Gas and air enter a long infrared burner through one tube, and without a guide the stream would feed the tiles nearest the outlet. This part must spread it. The burner box is 76.5 mm wide inside and 65.3 mm from its floor to the underside of the tile bed. The tube is 44.45 mm in diameter and lies along the box, its axis 24.2 mm above the floor and 14 mm off the centreline. It enters from the right and opens 48 mm short of the middle of the 1,563 mm box, blowing left. The mixture must still reach the tiles directly above. The box runs at about 200 °C and is closed for life. Eight are used in each oven, 1,200 a year.

The stream has to travel sideways before it can rise, so I put a roof over the tube's outlet. It is a shallow channel, laser-cut and folded from 0.76 mm 304 sheet, which stands the heat and welds to the box.

The channel is as wide as the inside of the box, 76.5 mm, so nothing rises past its sides. Its web lies level with the top of the tube, 46.5 mm above the floor, so it can be welded in first and the tube slid in under it.

It is 220 mm long and sits about the middle of the box: 160 mm lies beyond the tube's mouth and 60 mm behind it. The mixture escapes at both ends, and some flows back through the 18 mm space above the web to feed the tiles there. The 15 mm flanges point up, give room for spot welds and stop 4 mm below the tile bed.

CAD program (CadQuery, mm):

```python
"""Baffle. z = 0 is the face of the tiles, 81.2 mm above the box's floor; x = 0 is 11.6 mm left of the box's middle, and y = 0 is its centreline."""

import cadquery as cq

THIN = 0.76
BOX_W = 78
MIXER_D = 44.45
MIXER_W = -57

wall, w = BOX_W / 2 - THIN, MIXER_W + MIXER_D / 2

inside = (
    cq.Workplane("XY", origin=(-100, 0, w + THIN))
    .box(220, 2 * (wall - THIN), 15, centered=(False, True, False))
    .edges("|X and <Z")
    .fillet(THIN)
)

result = (
    cq.Workplane("XY", origin=(-100, 0, w))
    .box(220, 2 * wall, 15, centered=(False, True, False))
    .edges("|X and <Z")
    .fillet(2 * THIN)
    .cut(inside)
)
```
